- Job: cover the rear of a servo motor that sticks out of a robot's shoulder, and keep weld fume and spatter off it.
- Datum: motor axis, on the shoulder's end face. Angles run anticlockwise, seen from outside.
- The end face is a teardrop: a circle of R 102.25 about the axis, joined by tangents to one of R 44.25 centred 125 mm out at −58°. The motor's leads pass in that tip.
- Four M5 threads lie on R 94 at 174°, −104°, −12° and 70°. A rubber gasket, 0.8 mm when squeezed, lies between.
- The motor's 130 mm square body stands 22 mm proud, its corners cut back near the screws. Its encoder, 111 mm across, reaches 50 mm. A plug points to −58° and ends 73.5 mm from the axis.
- It carries no load beyond knocks, and comes off for motor service.
- Yearly need: 300.

A deep teardrop shell with varying sides suits a sand casting in A356. At 300 a year a simple pattern costs less than a metal die or milling from solid. The walls are 4.5 mm and the sides have 1.5° of draft.

The outline follows the shoulder with R 102, so the two edges meet almost flush. The sides rise 50 mm, past the encoder's end, then slope in at about 42° to a flat top at 85 mm.

Each screw sits in an open scallop 20 mm wide. Its head bears on a 7 mm flange low down, so short M5 × 16 screws do and a straight key reaches them. The scallops push inward, but they fall where the motor's corners are cut back.

Only the joint face, the screw holes and their seats are machined. Then the cap is painted, with its seats masked.

The model, in build123d:

```python
"""J2 cap, over the shoulder's motor. The origin lies on the motor's axis, on the cap's joint face: 0.8 mm outside the shoulder's end face, by the squeezed gasket. z points outward."""

import math
from functools import cache
from typing import NamedTuple
from build123d import *

STOCK, DRAFT = 3, 1.5  # machining stock and draft of the castings
GASKET = 0.8
PITCH = {3: 0.5, 4: 0.7, 5: 0.8, 6: 1, 8: 1.25, 10: 1.5, 12: 1.75, 14: 2}
CLEARANCE = {3: 3.4, 4: 4.5, 5: 5.5, 6: 6.6, 8: 9, 10: 11, 12: 13.5, 14: 15.5}  # ISO 273 medium
COUNTERBORE = {4: 8, 5: 10, 6: 11, 8: 15}


def at_z(z, x=0, y=0):
    return Plane((x, y, z), (1, 0, 0), (0, 0, 1))


def over(plane, turn=0):
    """The same plane looking the other way, turned about its new normal."""
    return Plane(plane.location * Rot(180, 0, 0) * Rot(0, 0, turn))


def polar(r, angle):
    return (r * math.cos(math.radians(angle)), r * math.sin(math.radians(angle)))


def outline(points):
    """A sketch through corners (u, v) or (u, v, radius)."""
    with BuildSketch() as sketch:
        Polygon(*[p[:2] for p in points], align=None)
        for u, v, *radius in points:
            if radius:
                fillet(sketch.vertices().sort_by_distance((u, v, 0))[0], radius[0])
    face = sketch.face()
    return face if face.normal_at().Z > 0 else -face


def turned(profile, at=Plane.XY, mode=Mode.ADD):
    """Feature: a profile of (radius, height) revolved about the plane's normal."""
    revolve(Plane(at.origin, at.x_dir, -at.y_dir) * outline(profile), Axis(at.origin, at.z_dir), mode=mode)


def pad(face, at, height, taper=0, mode=Mode.ADD):
    """Feature: a sketch laid on a plane and extruded along its normal."""
    extrude(at * face, amount=height, taper=taper, mode=mode)


def disc(d, centre=(0, 0)):
    return Pos(*centre) * Face(Wire.make_circle(d / 2))


def skim(at, face):
    """Feature: the machining stock taken off a cast face."""
    pad(face, at, STOCK + 1, mode=Mode.SUBTRACT)


def blend(part, radius, chosen):
    """Feature: a fillet on the edges whose middle the rule chooses."""
    fillet([e for e in part.edges() if chosen(e @ 0.5)], radius)


class Bolts(NamedTuple):
    """A set of socket screws. The plane lies on the tapped face and looks toward the heads (away from them if side is -1)."""
    plane: Plane
    spots: list
    size: int
    grip: float
    length: float
    side: int = 1
    through: float = 0  # thickness of a wall that is tapped right through
    washer: float = 0  # thickness of a washer under each head
    passage: float = 0  # depth to which a plug's hole is drilled on

    @property
    def thread(self):
        return self.through + 2 * PITCH[self.size] if self.through else round(self.length - self.grip - self.washer + 1.6 * PITCH[self.size], 1)

    @property
    def drilled(self):
        return self.passage or round(self.thread + 2 * PITCH[self.size], 1)

    def on(self, plane):
        return self._replace(plane=Plane(plane.location * self.plane.location))

    def seen_from(self, plane):
        return self._replace(plane=Plane(plane.location.inverse() * self.plane.location))

    def mouths(self, lift=0):
        return [self.plane.location * Pos(u, v, self.side * lift) * Rot(0 if self.side > 0 else 180, 0, 0) for u, v in self.spots]

    def cut(self, profile):
        with BuildPart() as tool:
            turned(profile)
        return [mouth * tool.part.solid() for mouth in self.mouths()]

    def threads(self):
        deep = self.through or self.thread
        return [{"male": False, "d": self.size, "pitch": PITCH[self.size], "from": list(a.position), "to": list(b.position)} for a, b in zip(self.mouths(), self.mouths(-deep))]


def cleared(b, sunk=0):
    """Feature: clearance holes through the clamped piece, counterbored over the heads by sunk."""
    r = CLEARANCE[b.size] / 2
    top = [(COUNTERBORE[b.size] / 2, b.grip), (COUNTERBORE[b.size] / 2, b.grip + sunk)] if sunk else []
    add(b.cut([(0, 0), (r, 0), (r, b.grip), *top, (0, b.grip + sunk)]), mode=Mode.SUBTRACT)


SPOUT_OUT, SPOUT_ANGLE, SPOUT_LESS = 125, -58, 58  # the teardrop's tip: its distance, its direction, and how much smaller it is
J2_CAP_R, J2_CAP_WAIST, J2_CAP_HIGH, J2_CAP_FACE_R, CAP_WALL, CAP_GRIP, CAP_SEAT = 102, 50, 85, 69, 4.5, 7, 1.6
J2_CAP = Bolts(at_z(-GASKET), [polar(94, SPOUT_ANGLE + a) for a in (-128, -46, 46, 128)], 5, CAP_GRIP + GASKET, 16)


def casting(body, room):
    """Feature: the raw casting, with its stock."""
    add(body)
    add(room, mode=Mode.SUBTRACT)


def teardrop(r, less=SPOUT_LESS):
    """The section of the shoulder barrel and its cap: a circle drawn out to a tip, where the motor's leads pass."""
    tip, spread = Vector(*polar(SPOUT_OUT, SPOUT_ANGLE)), math.degrees(math.acos(less / SPOUT_OUT))
    big = [Vector(*polar(r, SPOUT_ANGLE + a)) for a in (spread, 180, -spread)]
    small = [tip + Vector(*polar(r - less, SPOUT_ANGLE + a)) for a in (-spread, 0, spread)]
    return Face(Wire([Edge.make_three_point_arc(*big), Edge.make_line(big[2], small[0]), Edge.make_three_point_arc(*small), Edge.make_line(small[2], big[0])]))


def recessed(bolts, width, height, wall=0):
    """The open scallops round a cap's screws, or the metal behind them."""
    out = []
    for u, v in bolts.spots:
        place = Plane(Pos(u, v, -1 if wall else CAP_GRIP + CAP_SEAT) * Rot(0, 0, math.degrees(math.atan2(v, u))))
        half = width / 2 + wall
        with BuildPart() as p:
            pad(outline([(-half + 3, -half, half - 0.5), (30, -half), (30, half), (-half + 3, half, half - 0.5)]), place, height, -DRAFT)
        out.append(p.part)
    return out


@cache
def j2_cap_body():
    with BuildPart() as p:
        pad(teardrop(J2_CAP_R), at_z(-STOCK), J2_CAP_WAIST + STOCK, DRAFT)
        waist = p.faces().sort_by(Axis.Z)[-1]
        extrude(waist, amount=J2_CAP_HIGH - J2_CAP_WAIST, taper=math.degrees(math.atan2(J2_CAP_R - 1.5 - J2_CAP_FACE_R, J2_CAP_HIGH - J2_CAP_WAIST)))
        blend(p, 8, lambda m: abs(m.Z - J2_CAP_WAIST) < 0.01)
        blend(p, 3, lambda m: abs(m.Z - J2_CAP_HIGH) < 0.01)
        add(recessed(J2_CAP, 20, J2_CAP_HIGH), mode=Mode.SUBTRACT)
    return p.part


@cache
def j2_cap_room():
    with BuildPart() as p:
        pad(teardrop(J2_CAP_R - CAP_WALL), at_z(-STOCK), J2_CAP_WAIST + STOCK - 2, DRAFT)
        extrude(p.faces().sort_by(Axis.Z)[-1], amount=J2_CAP_HIGH - J2_CAP_WAIST - CAP_WALL + 2, taper=42)
        add([Pos(0, 0, -STOCK) * boss for boss in recessed(J2_CAP, 20, J2_CAP_HIGH, CAP_WALL)], mode=Mode.SUBTRACT)
    return p.part


with BuildPart() as p:
    casting(j2_cap_body(), j2_cap_room())
    skim(over(Plane.XY), disc(4 * J2_CAP_R))
    cleared(J2_CAP, CAP_SEAT + 0.5)

result = p.part
```
